- Top cross-piece of a robot's upper arm. It hangs from a turning spindle and holds the arm's two side plates.
- Datum: the spindle's flange face, z downward, on the turning axis.
- Spindle: a 13.97 mm pilot, 2 mm long, and four M3 threads on a 24 mm circle at 45°.
- Side plates: their inner faces stand 60 mm apart and are 46 mm wide. Each has 3.4 mm holes 14 mm either side of centre and a 3 mm dowel at the centre, all at z = 3.
- A motor's tail, 32 mm across, ends at z = 7 below. It mustn't be touched.
- Loads: 6 N m peak twist and 12 N m peak bending.
- The side plates carry the elbow's bearings, so they must stand parallel.
- Needed: 60 a year, for indoor use.

Height decides this part. The motor's tail is 7 mm below the flange, so a 6 mm plate leaves 1 mm. The four spindle screws are countersunk from below, because any raised head would hit the motor.

The plate is 60 × 40 mm, in 6061-T6. Its two ends, 60 mm apart, are the seats of the side plates, so they are milled square after laser cutting; a cut edge alone wouldn't hold the elbow bearings in line.

Each end has two M3 threads, 8 mm deep, and a 2.98 mm hole in which a 3 mm dowel is pressed. All lie in mid-thickness. At 6 N m the side plates push with 6/0.06 = 100 N each. A 3 mm dowel would carry that alone at 14 MPa. Bending puts 12/(4 × 0.014) = 214 N on each side screw.

A reamed 14 mm hole fits the spindle's pilot and centres the arm. The piece is anodised with its fits masked.

The model, in OpenSCAD:

```openscad
// Upper arm cap.

$fn = 96;

PITCH = 0.5;  // M3
CLEAR = 3.4;  // M3
FIT = 0.02;   // the dowels are pressed into reamed holes that are FIT under size
DOWEL = 3;
CAP_W = 40;
SPINDLE_BOLTS = 24;
CROSS_T = 6;
UPPER_HALF = 30;
UPPER_BOLTS = [-14, 14];
CORNER_R = 1;
EPS = 0.01;

module circle_of(d, count = 4, start = 45) {
    for (k = [0 : count - 1])
        rotate([0, 0, start + 360 * k / count])
            translate([d / 2, 0, 0])
                children();
}

// A hole that runs from the origin along -z.
module drilled(d, depth) {
    translate([0, 0, -depth])
        cylinder(d = d, h = depth + EPS);
}

// Blind thread, with its tap drill three pitches deeper.
module tapped(d, depth) {
    drilled(d, depth);
    drilled(d - PITCH, depth + 3 * PITCH);
}

// Hole for a countersunk screw, ISO 10642.
module sunk(d, depth) {
    head_r = 1.13 * d;
    head_h = head_r - CLEAR / 2;
    drilled(CLEAR, depth);
    translate([0, 0, -head_h])
        cylinder(r1 = CLEAR / 2, r2 = head_r + EPS, h = head_h + EPS);
}

// Places on the two edges at x = +-half.
module edge_places(half, spots, z) {
    for (s = [-1, 1], y = spots)
        translate([s * half, y, z])
            rotate([0, s * 90, 0])
                children();
}

module cap() {
    difference() {
        linear_extrude(CROSS_T)
            difference() {
                offset(r = CORNER_R)
                    square([2 * (UPPER_HALF - CORNER_R), CAP_W - 2 * CORNER_R], center = true);
                circle(d = 14);
            }
        translate([0, 0, CROSS_T])
            circle_of(SPINDLE_BOLTS)
                sunk(3, CROSS_T + EPS);
        edge_places(UPPER_HALF, UPPER_BOLTS, CROSS_T / 2)
            tapped(3, 8);
        edge_places(UPPER_HALF, [0], CROSS_T / 2)
            drilled(DOWEL - FIT, 8);
    }
}

cap();
```
